- Job: bring a servo's flat lead out through its case wall, keep water jets out and take a 20 N pull.
- Datum: the wall's outer face, at the level of the joint between case and cover; mm.
- The notch is open upward at the joint: 6.4 wide there, sides closing 3° each, 3.9 deep, R0.6 corners. The wall is 1.9 thick.
- From 1.3 to 1.9 behind the outer face, the cover's upright tongue has a 6.4 gap. Something there must back the case gasket.
- A circuit board lies 0.9 above the joint at that place and should be pressed upward.
- Lead: three PVC cores of 1.4, side by side, centred 2.3 below the joint. It can be glued.
- Room outside the wall: 8.
- Yearly need: 50,000.

The seal comes from interference, so the neck is 0.15 mm larger than the notch at its sides and floor. The lead's passage follows the three cores with 1.15 mm holes for 1.4 mm wires. Nitrile rubber gives that squeeze and takes cyanoacrylate, which bonds it to the lead.

A pull then goes from the lead into an inner flange, 7.4 x 4.6 and 0.9 thick, which overlaps the notch and bears on the wall's inside. A 0.4 mm foot outside stops it from being pushed in.

A block 0.6 thick and 6.4 wide fills the tongue's gap and backs the gasket. It stands 1.05 above the joint, so it presses the board up by 0.15.

Outside, a narrower waist, a collar and a 4.5 mm sleeve let the lead bend gradually at the wall. In all it stands out 6.7 of the 8 mm. It is pressed in a two-part mould, with a core blade for the passage.

The model, in CadQuery:

```python
"""Grommet. x = 0 is the wall's outer face, with +X into the case; z counts from the case's underside, so the joint is at z = 7.5 and the lead's centre at z = 5.2. It is bonded to the lead, and its inner flange takes a pull."""

import math

import cadquery as cq

CASE_Z0 = 7.5
SHUT_DRAFT = 3
WALL = 1.25
FIT = 0.05
TONGUE_T = 0.6
BOARD_Z = 8.4
WIRE_D, LEAD_Z = 1.4, 5.2
FLANGE_W, FLANGE_T, FLANGE_R = 7.4, 0.9, 1
FOOT_T, WAIST_W, WAIST_H, WAIST_L = 0.4, 5.8, 3, 0.9
SLEEVE_W, SLEEVE_H, SLEEVE_L, SLEEVE_R, SLEEVE_DRAFT = 6.2, 3.6, 4.5, 0.5, 2
NECK_W, NECK_Z0, NECK_R, NECK_SQUEEZE, WIRE_GRIP = 6.4, 3.6, 0.6, 0.15, 0.25
GROMMET_L = FOOT_T + WAIST_L + FLANGE_T + SLEEVE_L


def neck_body(squeeze, length):
    """The notch for the grommet, seen along X."""
    z0 = NECK_Z0 - squeeze
    top = NECK_W / 2 + squeeze
    bottom = top - (CASE_Z0 - z0) * math.tan(math.radians(SHUT_DRAFT))
    return (
        cq.Workplane("YZ")
        .polyline([(-bottom, z0), (bottom, z0), (top, CASE_Z0), (-top, CASE_Z0)])
        .close()
        .extrude(length)
        .edges("|X")
        .edges("<Z")
        .fillet(NECK_R + squeeze)
    )


def rounded_plate(x, width, height, radius, thickness):
    return (
        cq.Workplane("YZ", origin=(x, 0, LEAD_Z))
        .rect(width, height)
        .extrude(thickness)
        .edges("|X")
        .fillet(radius)
    )


def passage_body(length):
    """The flat lead's section, a little tight."""
    lead = cq.Workplane("YZ", origin=(0, 0, LEAD_Z))
    wires = lead.rarray(WIRE_D, 1, 3, 1).circle((WIRE_D - WIRE_GRIP) / 2).extrude(length, both=True)
    web = cq.Workplane("YZ", origin=(0, 0, LEAD_Z)).rect(2 * WIRE_D, WIRE_D / 3).extrude(length, both=True)
    return wires.union(web)


tongue_x, flange_h = WALL + FIT, 2 * (CASE_Z0 - LEAD_Z)
neck_l, collar_x = tongue_x + TONGUE_T, -FOOT_T - WAIST_L - FLANGE_T

grommet = neck_body(NECK_SQUEEZE, neck_l)
# foot, collar and inner flange, the last
for x, thickness in ((-FOOT_T, FOOT_T), (collar_x, FLANGE_T), (neck_l, FLANGE_T)):
    grommet = grommet.union(rounded_plate(x, FLANGE_W, flange_h, FLANGE_R, thickness))
grommet = grommet.union(rounded_plate(-FOOT_T - WAIST_L, WAIST_W, WAIST_H, FLANGE_R, WAIST_L))
sleeve = (
    cq.Workplane("ZY", origin=(collar_x, 0, LEAD_Z))
    .placeSketch(cq.Sketch().rect(SLEEVE_H, SLEEVE_W).vertices().fillet(SLEEVE_R))
    .extrude(SLEEVE_L, taper=SLEEVE_DRAFT)
)
grommet = grommet.union(sleeve)
# its share of the tongue backs the gasket and presses the board onto its ledge
tongue = cq.Workplane("XY", origin=(tongue_x + TONGUE_T / 2, 0, CASE_Z0)).box(
    TONGUE_T, NECK_W, BOARD_Z + NECK_SQUEEZE - CASE_Z0, centered=(True, True, False)
)
grommet = grommet.union(tongue).cut(passage_body(GROMMET_L))

result = grommet
```
